Three turning joints of a 6.6 kg walking robot each run on a crossed roller bearing, 20 x 31 x 5 mm. The bearing sits in a printed plastic housing, flush with its end face, which is 39 mm square. Its corners take M3 heat-set inserts, 5.7 mm long. I need the part that keeps the outer ring in there.

Measured from that face along the axis: a hub flange 23 mm across turns in the middle, and the plate it drives sweeps over the housing 3.5 mm up. The inner ring turns too and is 25.2 mm across; the outer ring starts at 25.7 mm. At the waist, the part also turns inside a round hole of 53 mm in the pelvis covers, whose rim starts 2 mm up.

When the robot stands on one leg, the joint sees 5.2 N m of bending, which tries to tip the ring out of its seat. Use is indoors and dry. We need 90 a year.

Only 3.5 mm is free under the turning plate, so this is a 3 mm plate with flush screws, which leaves 0.5 mm. Aluminium 5052 keeps its clamping force where a printed ring this thin would creep. Laser cutting gives the outline and the bore without a tool; the countersinks and a shallow relief underneath are then milled in a jig.

The 28 mm bore covers the outer ring by 1.5 mm all round. It clears the inner ring by 1.4 mm and the flange by 2.5 mm.

The outline repeats the housing's 39 mm square. Four countersunk M3 screws stand 28 mm apart, in the corners, where the housing has most material outside the bearing. The 5.5 mm corner radii are centred on them. They keep the corners within 25.3 mm of the axis, 1.2 mm clear of the hole at the waist; square corners would reach 27.6 mm and strike it.

Tipping about one edge, the ring pushes with 5.2 N m / 0.031 m = 168 N, or 84 N for each of the two screws on that side.

The plate lands on the ring alone: outside the ring's 31 mm circle, its underside is cut back by 0.2 mm. A plate that is flat underneath would land on the housing as well, and a seat printed 0.1 mm too deep would leave the ring 0.1 mm loose. With the relief, such a seat still leaves 0.1 mm free over the housing, and the ring takes the clamping force. The corners keep 2.8 mm of thickness, 1.1 mm of it under the countersinks.

The model, in CadQuery:

```python
"""Bearing retainer. Clamps the roller bearing's outer ring on the shoulder of its seat"""

import cadquery as cq

CLEAR = 3.4
SINK_D = 6.8
ROLLER_OUTSIDE = 31
SEAT_D = 39
SEAT_SHOULDER_D = 28
RETAINER_SCREWS, RETAINER_CORNER = 28, 5.5
RETAINER_RELIEF = 0.2  # keeps the plate off the housing, also where the seat is printed 0.1 mm too deep
SHEET = 3

retainer = (
    cq.Workplane("XY", origin=(0, 0, RETAINER_RELIEF))
    .rect(SEAT_D, SEAT_D)
    .extrude(SHEET - RETAINER_RELIEF)
    .edges("|Z")
    .fillet(RETAINER_CORNER)
    .faces("<Z")
    .workplane()
    .circle(ROLLER_OUTSIDE / 2)
    .extrude(RETAINER_RELIEF)  # lands on the outer ring alone
    .faces(">Z")
    .workplane()
    .hole(SEAT_SHOULDER_D)
    .faces(">Z")
    .workplane(origin=(0, 0, SHEET))
    .rarray(RETAINER_SCREWS, RETAINER_SCREWS, 2, 2)
    .cskHole(CLEAR, SINK_D, 90)
)

result = retainer
```
